A hoist weighs its load by letting the drive's reaction arm press on a load cell. This part carries that push from arm to cell.

- The cell is a 20 mm button with a flat face and an M5 thread in its centre, 9 mm deep.
- The arm is a flat steel bar. When loaded, its side stands 19 mm from the cell's face.
- A coil spring, 11 mm outside and 8.6 mm inside, surrounds the part. It has 16 mm of length when the arm is loaded, and pushes the arm about 3 mm away when the rope goes slack. The part must guide it and give it a seat.
- The push is about 1 kN in work and 1.7 kN at most.
- Dry, indoors; 80 are needed a year.

Three jobs lie on one axis, so one turned piece does them all. I take C45 bar, zinc plated.

The guide pin is 6 mm in diameter and 16 mm long, which leaves the spring 1.3 mm of room all round. Its chamfered end is 5 mm wide and takes the whole push: 1.7 kN / 19.6 mm² = 87 MPa, well within C45.

Behind it a flange, 14 mm wide and 3 mm thick, is the spring's seat. Together they make the 19 mm between cell and arm. The flange also lies flat on the cell's face, so the push goes through that face and not through the thread.

The M5 stud only holds the part in place. It is 7 mm long, including a 2 mm relief of 3.8 mm diameter that lets the flange screw down fully, and it ends 2 mm short of the hole's bottom.

CAD program (build123d, mm):

```python
"""Load pin."""

from functools import cache
from build123d import *

LOAD_PIN = 16
LOAD_PIN_BASE = 3


def outline(points, r=0):
    """A polygon as a sketch of its own, with its corners rounded."""
    area = sum(a[0] * b[1] - b[0] * a[1] for a, b in zip(points, [*points[1:], points[0]]))
    with BuildSketch() as shape:
        Polygon(*(points if area > 0 else points[::-1]), align=None)
        if r:
            fillet(shape.vertices(), r)
    return shape.sketch


def stepped(z, *steps, edge=0.5, bore=False):
    """The (diameter, z) corners of a row of (diameter, length) steps from z up. Open edges are chamfered; a step with a third item is a relief groove."""
    points, s = [], -1 if bore else 1
    for k, (d, length, *relief) in enumerate(steps):
        opens = [not relief and (n is None or len(n) == 2 and s * (d - n[0]) > 2 * edge) for n in (steps[k - 1] if k else None, steps[k + 1] if k + 1 < len(steps) else None)]
        points += [(d - 2 * s * edge, z), (d, z + edge)] if opens[0] and edge else [(d, z)]
        z += length
        points += [(d, z - edge), (d - 2 * s * edge, z)] if opens[1] and edge else [(d, z)]
    return [p for k, p in enumerate(points) if not k or p != points[k - 1]]


def turn(outer, inner=None, mode=Mode.ADD, plane=Plane.XZ):
    """Revolves what lies between two lines of (diameter, z) corners."""
    inner = inner or [(0, outer[0][1]), (0, outer[-1][1])]
    points = [(d / 2, z) for d, z in [*outer, *inner[::-1]]]
    with BuildSketch(plane) as half:
        add(outline([p for k, p in enumerate(points) if p != points[k - 1]]))
    revolve(half.sketch, Axis(plane.origin, plane.y_dir), mode=mode)


def bush(outer, inner=None):
    with BuildPart() as part:
        turn(outer, inner)
    return part.part


LOAD_PIN_OUTER = stepped(-7, (5, 5), (3.8, 2, "relief"), (14, LOAD_PIN_BASE), (6, LOAD_PIN))


@cache
def make_load_pin():
    return bush(LOAD_PIN_OUTER)


result = make_load_pin()
```
